- Links a servo's output gear to its position sensor, and keeps the output from being pulled out of the case.
- Heights from the sensor's lower face:
  - sensor 0 to 2.4, its rotor bored for a 1.0 mm shaft with a flat 0.2 deep;
  - case bearing, 1.04 mm bore, 3.25 to 5.45;
  - a free-running gear, 1.04 mm bore, 5.50 to 8.50;
  - output gear from 8.55, socket 2.2 deep, round for 0.7 and then with the same flat. It is pressed on.
- Between sensor and bearing there is a space 4.2 mm across.
- The sensor must take no thrust.
- Bending: about 25 N·mm at the output gear's mouth at stall. Torque is only the sensor's friction.
- 300,000 a year, greased, in humid air.

The shaft is 10.75 mm long and 1.0 mm in diameter, set by the bores. I turn it from 303 stainless, which cuts freely and doesn't rust in humid air.

A collar 2.0 mm across and 0.5 thick stands from 2.7 to 3.2. A pull on the output closes 0.05 mm and lands on the case. The 0.3 mm between collar and sensor is more than a push can close.

Both ends have a flat 0.2 mm deep, facing the same way, so sensor and output keep one angle. The lower flat is 2.4 mm long, the sensor's height. The upper one is 1.7 and starts 0.5 inside the output gear. The shaft is therefore still fully round at the mouth, where 25 N·mm gives 25 / 0.098 = 255 MPa; that calls for cold-drawn bar. The flats are ground after turning. Chamfers of 0.1 mm at the ends start it into its bores.

The part in build123d (millimetres):

```python
"""Potentiometer shaft."""

from build123d import *

DECK = 14.5
WALL = 1.1
END_PLAY, HEAD_ROOM = 0.05, 0.2  # at a thrust face, and where the tolerances of a stack add up
OUTPUT_FACES = (4.2, 6.6)
ROOF = DECK - WALL
POT_H = 2.4
POT_FLOAT = 0.3  # under the shaft's collar, and at each face of the wiper: more than the output's end play, so no thrust reaches the sensor
SHAFT_D, SHAFT_FLAT, SHAFT_COLLAR_D, SHAFT_COLLAR_H, SHAFT_CHAMFER = 1, 0.2, 2, 0.5, 0.1
KEY_DEPTH, KEY_ROUND = 2.2, 0.7  # how far it stands in the output gear; where it bends most, at the mouth, it stays round
SHAFT_COLLAR_Z = POT_H + POT_FLOAT
POT_BOTTOM = ROOF - END_PLAY - SHAFT_COLLAR_H - SHAFT_COLLAR_Z
SHAFT_L = DECK + OUTPUT_FACES[0] + KEY_DEPTH - POT_BOTTOM
LOWER_FLAT_L, UPPER_FLAT_L = POT_H, KEY_DEPTH - KEY_ROUND + HEAD_ROOM
UP = (Align.CENTER, Align.CENTER, Align.MIN)

# The flats key it to the wiper's rotor and to the output gear
with BuildPart() as shaft:
    Cylinder(SHAFT_D / 2, SHAFT_L, align=UP)
    chamfer(shaft.edges().filter_by(GeomType.CIRCLE), SHAFT_CHAMFER)
    with Locations((0, 0, SHAFT_COLLAR_Z)):
        Cylinder(SHAFT_COLLAR_D / 2, SHAFT_COLLAR_H, align=UP)
    for z, length in ((0, LOWER_FLAT_L), (SHAFT_L - UPPER_FLAT_L, UPPER_FLAT_L)):
        with Locations((SHAFT_D / 2 - SHAFT_FLAT, 0, z)):
            Box(SHAFT_D, SHAFT_D, length, align=(Align.MIN, Align.CENTER, Align.MIN), mode=Mode.SUBTRACT)

result = shaft.part
```
